A garden swing's rear legs are joined by a cross brace that comes in two halves, which meet end to end at mid-span. This piece joins them. Each half is a tube of 19 mm outside and 16.6 mm inside, with a 6.6 mm cross hole for an M6 bolt 25 mm from the meeting face. A sideways push on the stand puts about 120 N of shear across the joint; the bending there is close to zero. The buyer fits it by hand, and it stays outdoors. One goes into each swing, so the yearly need is 30,000.

An inner tube keeps the joint slim and lines up the halves by itself. I use 16 x 1.5 mm S355 tube. It has 0.6 mm of play in the bore before coating, so it still slides in by hand when powder coated.

It is 160 mm long, so 80 mm sits in each half. The long overlap keeps the halves in line despite the play. The bending over its length stays within 120 N x 80 mm, or 9.6 N m, which is 42 MPa on 227 mm³.

The two 6.6 mm cross holes are 25 mm either side of the middle, to match the halves. The bolts keep the halves from pulling apart or turning. The piece is sawn, drilled in a jig and coated; it needs no bend or weld.

The part in OpenSCAD (millimetres):

```openscad
// Splice.

$fn = 96;

THIN = [16, 1.5];
M6_HOLE = 6.6;
SPLICE_BOLT = 25;
SPLICE_L = 160;

size = THIN;
reach = size[0] / 2 + 1;

module holes() {
    for (x = [-SPLICE_BOLT, SPLICE_BOLT])
        translate([x, 0, -reach])
            cylinder(d = M6_HOLE, h = 2 * reach);
}

difference() {
    translate([-SPLICE_L / 2, 0, 0])
        rotate([0, 90, 0])
            linear_extrude(height = SPLICE_L)
                difference() {
                    circle(r = size[0] / 2);
                    circle(r = size[0] / 2 - size[1]);
                }
    holes();
}
```
